Wanted: the body of a 10 A outlet (IEC 60320 C13) for a rack power unit, 340,000 a year.

Datum: centre of the housing's outer face, x along, y across, depths inward, mm.

- Housing: 29.8 of length each; lips 37 apart to 1.8 deep, grooves 40.8 wide to 4.2, ledges 37 apart to 5.6; ridges 32.5 apart from 19.65 to 24.9.
- Plug: its shroud surrounds a core 15.8 (x) x 23, 18 deep, with cut corners on the earth side. Pins 4 (x) x 2 at (-2, ±7), earth at (2, 0).
- Three contacts, 14.1 high, stand on a back cover. About its pin each needs x -4.6 to 2.9, y ±2.3.
- Cover: 18 (x) x 27.3, 6 deep, snapped to this body.

Plugs pull and push with 50 N. Contacts stay 5 mm behind the face, even when dragged outwards. V-0 and 125 °C ball pressure.

At 340,000 a year the mould should open straight, without slides, and that shapes the back of this part. The material is PC V0, for the ball pressure test.

The recess, 22.2 x 30.2 mm, runs round the standard core. Its 1.6 mm floor ends 19.6 mm deep, just above the housing's ridges. Tongues 2 mm thick and 40 mm across the pair run in the grooves and take the plug's pull and push.

Contact pockets open to the back. Each has a 2.5 mm roof with a 5.2 x 2.5 mm slot for the pin, and two ribs that stop the leaf tips 5.2 mm behind the face. Further hollows in the core keep its walls even.

Two hooks, 9 mm wide and 1.2 mm thick, hold the cover with 0.6 mm barbs. Windows in the recess floor let the front half of the mould form the barbs. Low guides centre the cover lengthwise.

CAD program (CadQuery, mm):

```python
"""C13 outlet."""

import cadquery as cq
from math import sqrt

FACE_T = 2
PLAY = 0.1
TONGUE_W, TONGUE_T, THIN, DRAFT = 40, 2, 1.6, 0.5
SNAP_PLAY = 0.2
BACK = -FACE_T - TONGUE_T


class C13:  # IEC 60320 sheet F, for pins 4 x 2
    pitch, face, recess, core, depth = 29.8, (28, 35.6), (22.2, 30.2, 5.5, 5.6), (15.8, 23, 3.5, 5.2), 18
    pins, slot = [(-2, -7), (2, 0), (-2, 7)], (5.2, 2.5)
    corings = [(-5.2, 0, 2.2, 4.6), (3.6, -6, 2.6, 4.2), (3.6, 6, 2.6, 4.2)]
    rim_corings, cover_l = [(-11.6, 15.6, 2.6), (11, 14.8, 4)], 18

    class leaf:
        t, r, w = 0.61, 1.25, 4.6


NOSE = 5.2  # from a face that is touched to the contacts: reinforced insulation, 4 through air and 5 along the wall
ROOF, CUP_WALL = 2.5, 1.3  # walls before the pockets and round the recess
COVER_H = 6
HOOK_W, HOOK_T, HOOK_GAP, BARB, WINDOW = 9, 1.2, 2.2, 0.6, (8.4, 1.4)
ROOT_R = 1
FLARE_GAP = 2.7
SET_OFF, POCKET_PLAY = 0.6, 0.3  # a contact stands beside its pin's centre, to leave room for its bend


def level(z):
    return cq.Workplane("XY", origin=(0, 0, z))


def extrude_drafted(outline, amount, angle=DRAFT, radius=0):
    """Extrudes an outline up or down, its sides leaning in by the draft angle and its far edge rounded."""
    prism = outline.extrude(amount, taper=angle)
    if radius:
        prism = prism.faces(">Z" if amount > 0 else "<Z").edges().fillet(radius)
    return prism


def rounded(w, h, radius):
    return cq.Sketch().rect(w, h).vertices().fillet(radius).reset()


def coupler(size, grow=0):
    """Outline of an appliance coupler: round corners, and cut ones on the earth side."""
    w, h, radius, cut = size
    return (
        cq.Sketch()
        .rect(w + 2 * grow, h + 2 * grow)
        .vertices(">X").chamfer(cut + (2 - sqrt(2)) * grow).reset()
        .vertices("not <X").fillet(1 + grow).reset()
        .vertices("<X").fillet(radius + grow).reset()
    )


def seat(kind):
    """Level of an outlet's back, where its contacts stand on the cover."""
    return -kind.depth - THIN


def hook_y(kind):
    return kind.core[1] / 2 + HOOK_GAP


def stands(pins):
    """Where the contacts stand that take these pins."""
    return [(x + SET_OFF, y) for x, y in pins]


def pocket(leaf):
    """Room for one contact, with its leaves spread."""
    spine = ROOT_R + leaf.r + leaf.t
    return (
        cq.Sketch()
        .push([(-spine / 2, 0)])
        .rect(leaf.w + spine + 2 * POCKET_PLAY, FLARE_GAP + 2 * leaf.t + 1.4)
        .reset()
        .vertices("<X").fillet(2.4).reset()
        .vertices(">X").fillet(0.4).reset()
    )


def tip_stops(pins):
    """Places of the ribs under the pockets' roofs, which keep the leaves' tips back from the face when a plug drags at them."""
    return [(x, y + side * (FLARE_GAP + 1.6) / 2) for x, y in stands(pins) for side in (-1, 1)]


kind = C13

y, catch = hook_y(kind), seat(kind) - COVER_H - SNAP_PLAY

body = extrude_drafted(level(-FACE_T).placeSketch(rounded(*kind.face, 0.8)), FACE_T, 1)
body = body.faces(">Z").edges().chamfer(0.2)

# flange with its tongues, cored behind the face
flange = level(-FACE_T).rect(kind.pitch - PLAY, TONGUE_W)
for cx, cy, d in kind.rim_corings:
    flange = flange.pushPoints([(cx, cy), (cx, -cy)]).circle(d / 2)
body = body.union(flange.extrude(-TONGUE_T))

body = body.union(
    extrude_drafted(level(BACK).placeSketch(coupler(kind.recess, CUP_WALL)), seat(kind) - BACK, radius=1)
)
body = body.cut(extrude_drafted(level(0).placeSketch(coupler(kind.recess)), -kind.depth, radius=0.4))
body = body.union(extrude_drafted(level(-kind.depth).placeSketch(coupler(kind.core)), kind.depth, radius=0.4))

# contact pockets and corings
body = body.cut(
    extrude_drafted(
        level(seat(kind)).pushPoints(stands(kind.pins)).placeSketch(pocket(kind.leaf)),
        -seat(kind) - ROOF,
        radius=0.2,
    )
)
for cx, cy, w, h in kind.corings:
    coring = level(seat(kind)).pushPoints([(cx, cy)]).placeSketch(rounded(w, h, 1))
    body = body.cut(extrude_drafted(coring, -seat(kind) - ROOF, radius=0.2))

body = body.union(level(-ROOF).pushPoints(tip_stops(kind.pins)).rect(1.2, 1.6).extrude(ROOF - NOSE))
body = body.cut(level(0).pushPoints(kind.pins).rect(*kind.slot).extrude(-ROOF))

# cover guides
body = body.union(level(seat(kind)).rarray(kind.cover_l + 1.5, 1, 2, 1).rect(1.2, 12).extrude(-1.5))

# cover hooks
body = body.union(
    extrude_drafted(
        level(seat(kind)).rarray(1, 2 * y + HOOK_T, 1, 2).rect(HOOK_W, HOOK_T), catch - 2 - seat(kind)
    )
)
barbs = (
    cq.Workplane("YZ")
    .polyline([(y - BARB, catch), (y - BARB, catch - 0.5), (y + 0.2, catch - 2), (y + 0.2, catch)])
    .close()
    .extrude(HOOK_W / 2 - 0.7, both=True)
    .mirror("XZ", union=True)
)
body = body.union(barbs)

# windows over the barbs
body = body.cut(level(-kind.depth).rarray(1, 2 * y - WINDOW[1], 1, 2).rect(*WINDOW).extrude(-THIN))

result = body
```
